Near wall of a hanging gripper body; coordinates (x toward the operator, z up) in mm.
- Top block, upper face z 1280, its upper edge rebated 6 x 6 to clear a fold: M10 at x -70, 41, 148, z 1257; one M8 from above at x 146, 14.7 inboard.
- Box-tube spine behind: M5 every 86 from z 430, ten at x -75, eight at x -6.
- Tilt bearing housing: 108 spigot at (-12, 324), four M8 on a 132 circle.
- 20 mm cross pins at (76, 1209) and (207, 1128), each with a hole for an M4 screw 29 away: above the first, behind the second.
- Front cover, M4: (189, 1174), (168, 1217). Bumper, M6: (281, 264), (281, 306). Lug, M6: (-9, 1257).
- A 32 mm inspection hole at (-24, 1168), under a hatch.
- The mechanism must be visible through clear panes.
- The tilt cylinder pushes 7.9 kN on the first pin, shared by two walls. It leans up to 5.9 degrees, its lower end toward the operator.
- 80 a year.

Every interface lies in one plane except the screw from above, so this is a laser-cut plate with a single fold. I use 4.76 mm S235. The fold is a flange from x 40 to 160 that lies on the top block and takes the M8 screw.

The outline is wide at the pins and at the tilt bearing, and narrows between them to 95 mm along the spine, which leaves the cylinder open to view and to service.

That waist is the weak section. Half the cylinder's push, 3.9 kN, acts up to 160 mm from its middle when the cylinder leans most: 0.63 kN m / 5,850 mm³ = 108 MPa with the screw holes taken out. The direct pull, 3.9 kN / 400 mm², adds 10 MPa and makes it 118 MPa, even without the spine's help. At the pin hole, 3.9 kN over 20 x 4.76 mm is 41 MPa.

Two windows, one by the crank and one by the upper pivots, have M4 holes round them for the panes. The pin holes are reamed after cutting.

The model, in FreeCAD:

```python
"""Side plate. Drawn as seen from the near side; its top flange folds away over the top block.

The brief's z is y here; z = 0 is the plate's inner face, and z grows outward.
"""

import math
import FreeCAD as App
import Part
from FreeCAD import Vector

CLEAR = {4: 4.5, 5: 5.5, 6: 6.6, 8: 9, 10: 11, 12: 13.5, 16: 17.5, 20: 22}


def sin(a):
    return math.sin(math.radians(a))


def cos(a):
    return math.cos(math.radians(a))


def ring(d, count, start=0, x=0, y=0):
    return [(x + d / 2 * cos(start + 360 * k / count), y + d / 2 * sin(start + 360 * k / count)) for k in range(count)]


def outline(corners):
    """A face through corners (x, y) or (x, y, radius)."""
    spots, ends, edges = [Vector(c[0], c[1], 0) for c in corners], [], []
    for k, corner in enumerate(corners):
        here, r = spots[k], corner[2] if len(corner) > 2 else 0
        if not r:
            ends.append((here,))
            continue
        u = (spots[k - 1] - here).normalize()
        v = (spots[(k + 1) % len(spots)] - here).normalize()
        half = u.getAngle(v) / 2
        middle = here + (u + v).normalize() * (r / math.sin(half) - r)
        ends.append((here + u * (r / math.tan(half)), middle, here + v * (r / math.tan(half))))
    for this, following in zip(ends, ends[1:] + ends[:1]):
        if len(this) == 3:
            edges.append(Part.Arc(*this).toShape())
        edges.append(Part.LineSegment(this[-1], following[0]).toShape())
    return Part.Face(Part.Wire(edges))


def pocket(corners):
    """A cutter for a window through the plate."""
    face = outline(corners)
    face.translate(Vector(0, 0, -1))
    return face.extrude(Vector(0, 0, T5 + 2))


def through(d, spots):
    """Holes along z through everything."""
    return [Part.makeCylinder(d / 2, 100, Vector(x, y, -50)) for x, y in spots]


T5 = 4.76
TOOL_HALF = 66.675
TOOL_TOP = 1280
TOOL_BACK = -88
BLOCK_SIDE_SCREWS, BLOCK_TOP_SCREWS = [(-70, 1257), (41, 1257), (148, 1257)], [(146, -52), (146, 52)]
LUG_AT = (-9, 1257)
HATCH_AT = (-24, 1168)
HATCH_SCREWS = [(HATCH_AT[0] + x, HATCH_AT[1]) for x in (-25, 25)]
SPINE_SCREWS = [(-75, 430 + 86 * k) for k in range(10)] + [(-6, 430 + 86 * k) for k in range(8)]
TILT_AT = (-12, 324)
CYLINDER_AT = (76, 1209)
HINGE_AT = (207, 1128)
PIN_D = 20
TILT_BOSS, TILT_SCREWS = 108, ring(132, 4, 45)
PIN_HOLE_OFF = 29
LOW_WINDOW = [(69, 575, 24), (165, 545, 120), (243, 430, 160), (243, 283, 24), (110, 283, 60), (69, 330, 50)]
LOW_PANE_SCREWS = [(57, 536), (152, 558), (234, 462), (254, 350), (189, 272), (80, 298), (57, 420)]
HIGH_WINDOW = [(70, 1158, 28), (150, 1158, 28), (150, 1100, 20), (70, 1022, 20)]
HIGH_PANE_SCREWS = [(106, 1168), (159, 1123), (108, 1046)]
FRONT_COVER_AT = (196, 1204)
FRONT_COVER_LEAN = 26
FRONT_COVER_SCREWS = [(-19, -24), (-19, 24)]
BUMPER_AT = (305, 285)
BUMPER_SCREWS = [(-24, -21), (-24, 21)]


def leaning(spots, at, lean):
    """Spots on a cover that leans back by lean, in the side plate's outline."""
    return [(at[0] + x * cos(lean) - z * sin(lean), at[1] + x * sin(lean) + z * cos(lean)) for x, z in spots]


bend = TOOL_TOP - T5
plate = outline([(TOOL_BACK, 1290, 4), (TOOL_BACK, 241, 45), (298, 241, 22), (298, 545, 240), (7, 660, 170), (7, 905, 90), (246, 1112, 26), (176, 1255, 20), (172, bend), (-20, bend), (-20, 1290, 4)]).extrude(Vector(0, 0, T5))

# top flange: its section is drawn as (y, z) and stood up across x
section = outline([(TOOL_TOP + T5, -24), (TOOL_TOP + T5, T5, 2 * T5), (bend - 1, T5), (bend - 1, 0), (TOOL_TOP, 0, T5), (TOOL_TOP, -24)])
section.Placement = App.Placement(Vector(40, 0, 0), App.Rotation(Vector(1, 1, 1), 120))
flange = section.extrude(Vector(160 - 40, 0, 0))

cutters = [pocket(LOW_WINDOW), pocket(HIGH_WINDOW)]
cutters += through(TILT_BOSS + 0.2, [TILT_AT])
cutters += through(PIN_D, [CYLINDER_AT, HINGE_AT])
cutters += through(CLEAR[10], BLOCK_SIDE_SCREWS)
cutters += through(CLEAR[8], [(TILT_AT[0] + x, TILT_AT[1] + z) for x, z in TILT_SCREWS])
cutters += through(CLEAR[6], [LUG_AT, *leaning(BUMPER_SCREWS, BUMPER_AT, 0)])
cutters += through(32, [HATCH_AT])  # inspection hole
cutters += through(CLEAR[5], SPINE_SCREWS)
cutters += through(CLEAR[4], leaning(FRONT_COVER_SCREWS, FRONT_COVER_AT, FRONT_COVER_LEAN))
cutters += through(CLEAR[4], [(CYLINDER_AT[0], CYLINDER_AT[1] + PIN_HOLE_OFF), (HINGE_AT[0] - PIN_HOLE_OFF, HINGE_AT[1])])
cutters += through(4, LOW_PANE_SCREWS + HIGH_PANE_SCREWS + HATCH_SCREWS)
cutters.append(Part.makeCylinder(CLEAR[8] / 2, T5 + 2, Vector(BLOCK_TOP_SCREWS[1][0], TOOL_TOP - 1, BLOCK_TOP_SCREWS[1][1] - TOOL_HALF), Vector(0, 1, 0)))

result = plate.fuse(flange).removeSplitter().cut(cutters)
Part.show(result)
```
